An upright 7 mm steel wire has to turn against the side of a tile cutter's base, and stay at whatever angle it is swung to. It carries a folding side arm. Design the piece that holds it there.

The base's side is a 2 mm steel flange with two 4.5 mm holes for M4 screws, level with each other and 22 mm apart. Take the midpoint between them as datum. The wire runs vertically through it, lying against the flange. Just below, the wire has a head, 9 mm across, whose top is 6.2 mm under the datum and must stay free to turn. Above you have 14 mm to the deck's top. The M4 screws have 8 mm heads. Damp and grit. 40,000 a year.

A strip bent over the wire, with a foot on each side, can act as bearing and brake at once. The trick is in its depth. Inside, it is 6.6 mm deep for a 7 mm wire, so the feet stand 0.4 mm off the flange. Tightening the screws pulls them in and pinches the wire, and friction holds the arm where it is left. Across the wire the gap is 7.2 mm.

It is blanked and pierced from 1.2 mm DC01, formed over a mandrel, and zinc-plated. That sheet springs enough to keep its grip and bends to a radius of one thickness.

The strip is 10 mm wide, so it ends 1.2 mm above the wire's head. It needs that room: the M4 screws have play in the 4.5 mm holes of both strip and flange, so the strip can sit 0.5 mm low, which leaves 0.7 mm. A 12 mm strip would end only 0.2 mm above the head, and could rub on it. The strip is 34 mm long. The holes are 4.5 mm, 22 mm apart, which puts an 8 mm screw head 1 mm clear of the bend and leaves 6 mm from hole centre to the end. The corners are rounded to 2.5 mm, since hands pass here.

CAD program (CadQuery, mm):

```python
"""Saddle, lying on its feet: the wire runs along y, and z points out from the flange.

The origin is midway between the holes, on the feet's undersides, so 0.4 mm off the flange before the screws are tightened.
"""

import cadquery as cq

WIRE_D = 7
SADDLE_L = 34
SADDLE_W = 10  # ends 1.2 mm above the wire's head, since the screws' play can let it sit 0.5 mm low
SADDLE_T = 1.2
SADDLE_HOLES = 22
SADDLE_CORNER = 2.5
SADDLE_PINCH = 0.4  # its feet stand off the flange, so the screws pinch the wire and it stays where it is swung
SADDLE_GAP, SADDLE_H, SADDLE_CROWN_R = WIRE_D + 0.2, WIRE_D - SADDLE_PINCH, 2.9
CLEAR = {4: 4.5, 5: 5.5, 6: 6.6}


def both_sides(half):
    """The corners of an outline that is symmetric about x = 0, from those of its right half."""
    return [*half, *[(-x, z) for x, z in reversed(half)]]


def bend(x, z):
    """Picks the edges at height z, on both sides at a distance x from the middle."""
    return lambda e: abs(abs(e.Center().x) - x) < 0.01 and abs(e.Center().z - z) < 0.01


t, half = SADDLE_T, SADDLE_GAP / 2
saddle = (
    cq.Workplane("XZ")
    .polyline(both_sides([(half, SADDLE_H), (half, 0), (SADDLE_L / 2, 0), (SADDLE_L / 2, t), (half + t, t), (half + t, SADDLE_H + t)]))
    .close()
    .extrude(SADDLE_W / 2, both=True)
)

# the hollow side of each bend first, then the outside
saddle = saddle.edges("|Y").filter(bend(half, SADDLE_H)).fillet(SADDLE_CROWN_R)
saddle = saddle.edges("|Y").filter(bend(half + t, t)).fillet(t)
saddle = saddle.edges("|Y").filter(bend(half + t, SADDLE_H + t)).fillet(SADDLE_CROWN_R + t)
saddle = saddle.edges("|Y").filter(bend(half, 0)).fillet(2 * t)

saddle = saddle.edges("|Z and (<X or >X)").fillet(SADDLE_CORNER)
saddle = (
    saddle.faces("<Z")
    .workplane(origin=(0, 0, 0))
    .rarray(SADDLE_HOLES, 1, 2, 1)
    .hole(CLEAR[4])
)

result = saddle
```
